- Carries torque from a small servo to the pivot of a tilting camera head, over 180 degrees: 0.08 N m steady, 0.28 N m at most.
- The servo may stand up to 1 mm off the pivot's axis, in any direction.
- Pivot: 8 mm shaft end with a 4.5 mm bore; a slot 2.5 wide and 2.8 mm deep runs across it.
- Servo: a bar horn, 2.46 mm thick near its middle and thinner towards its ends. Its face stands 2.5 mm beyond the pivot's end, and its root 5.8 mm beyond.
- It is fitted together with the pivot, through a bearing of 8 mm bore.
- No access for lubrication after assembly.
- 150 a year.

An offset in any direction needs two slides at right angles, so this is an Oldham disc. One end has a tongue for the pivot's slot, and the other a slot, square to the tongue, for the horn.

The diameter is 7.8 mm, which passes the 8 mm bearing. The tongue is 2.46 mm thick and 2.6 long, with 0.04 mm of play in the slot and 0.2 at its floor. The horn's slot is 2.5 wide and 3.2 deep. A solid web of 1.8 mm remains between them, and leaves 0.7 mm of end float before the horn.

The pivot's bore leaves the tongue's flanks bearing only on their outer 1.83 mm each side. At 0.28 N m that is 50 N a side, about 11 MPa when centred. With the servo 1 mm off along the tongue, one side keeps only 0.83 mm: 55 N there makes about 25 MPa, or 35 MPa when the coupling has floated out to the horn. Acetal, which yields near 65 MPa, carries this and slides on steel with only the grease of assembly.

It is turned from rod and chamfered; then tongue and slot are milled.

CAD program (FreeCAD, mm):

```python
"""Tilt coupling."""

import FreeCAD as App
import Part
from FreeCAD import Vector

LEAD = 0.4  # chamfer of the disc's two rims
PIVOT_SLOT = (2.5, 2.8)
OLDHAM_D, OLDHAM_TONGUE, OLDHAM_L, OLDHAM_SLOT, OLDHAM_PLAY = 7.8, 2.6, 5, 3.2, 0.04
OVER = 1  # the cuts run past the disc by this much


def block(x, y, z):
    return Part.makeBox(abs(x[1] - x[0]), abs(y[1] - y[0]), abs(z[1] - z[0]), Vector(min(x), min(y), min(z)))


def make_tilt_coupling():
    """An Oldham disc: it slides along y in the pivot and along x on the horn, so the servo may stand 1 mm off the axis. z = 0 is the pivot's end."""
    r, slot = OLDHAM_D / 2, PIVOT_SLOT[0] / 2
    out = r + OVER
    disc = Part.makeCylinder(r, OLDHAM_TONGUE + OLDHAM_L, Vector(0, 0, -OLDHAM_TONGUE))
    disc = disc.makeChamfer(LEAD, [e for e in disc.Edges if isinstance(e.Curve, Part.Circle)])
    for side in (1, -1):
        disc = disc.cut(block((side * (slot - OLDHAM_PLAY / 2), side * out), (-out, out), (-OLDHAM_TONGUE - OVER, 0)))
    disc = disc.cut(block((-out, out), (-slot, slot), (OLDHAM_L - OLDHAM_SLOT, OLDHAM_L + OVER)))
    return disc.removeSplitter()


result = make_tilt_coupling()
Part.show(result)
```
